Three live contact carriers in a 240 V breaker must turn together through about 17 degrees while staying insulated from each other, and the crossbar joins them. Measured from the middle pole, the carriers' 1.5 mm steel flanks grip it between 3.3 and 4.8 mm either side of 0 and of ±34.9 mm, and it turns in 11.05 mm bearings in walls 3.8 mm thick at ±18.4 mm; the outer carriers are pushed on from the ends, the middle one lies between the bearings, and there is room for a radius of 8.7 mm and for 48 mm to each side. An outer pole twists it with 1 N m when closed and with up to 10 N m in a short circuit; 50,000 are made a year.

The bar has to be both shaft and insulator, so a steel shaft with sleeves would only add pieces. It is compression moulded in BMC, 83.8 mm long.

Its section is an 11 mm square, which drives the carriers without keys. The mould parts on the square's diagonal, so every flat slopes at 45° to the parting plane and releases freely.

The journals are 10.8 mm in diameter, just under the width across the flats. A carrier's square eye can therefore slide along the bar, and past a journal, to its place. Each journal is 4.4 mm long, which leaves 0.3 mm on either side of the 3.8 mm wall.

The journals are the weakest sections. At 1 N m the shear stress is 16 x 1,000 / (π x 10.8³) = 4 MPa; at 10 N m it is 40 MPa. That second figure leaves little margin in this material and has to be proved by test.

The part in CadQuery (millimetres):

```python
"""Crossbar."""

import cadquery as cq

WIDTH = 104.8
PITCH = 34.9
MIDDLE_W = 33.7
POLE_WALL = 3.1
BAR = 11
JOURNAL_D = 10.8
BEARING_Y = (MIDDLE_W + POLE_WALL) / 2


def journalled(r, journal_d, half):
    """Revolve a bar along x with a journal at each pole wall."""
    a, b, j = BEARING_Y - 2.2, BEARING_Y + 2.2, journal_d / 2
    side = [(a - 0.5, r), (a, j), (b, j), (b + 0.5, r), (half - 0.5, r), (half, 0)]
    return (
        cq.Workplane("XY")
        .polyline([(-x, y) for x, y in side[::-1]] + side)
        .close()
        .revolve(360, (0, 0, 0), (1, 0, 0))
    )


square = cq.Workplane("XY").box(WIDTH, BAR, BAR).rotate((0, 0, 0), (1, 0, 0), 45)
bar = journalled(BAR * 0.69, JOURNAL_D, PITCH + 7).intersect(square)

result = bar
```
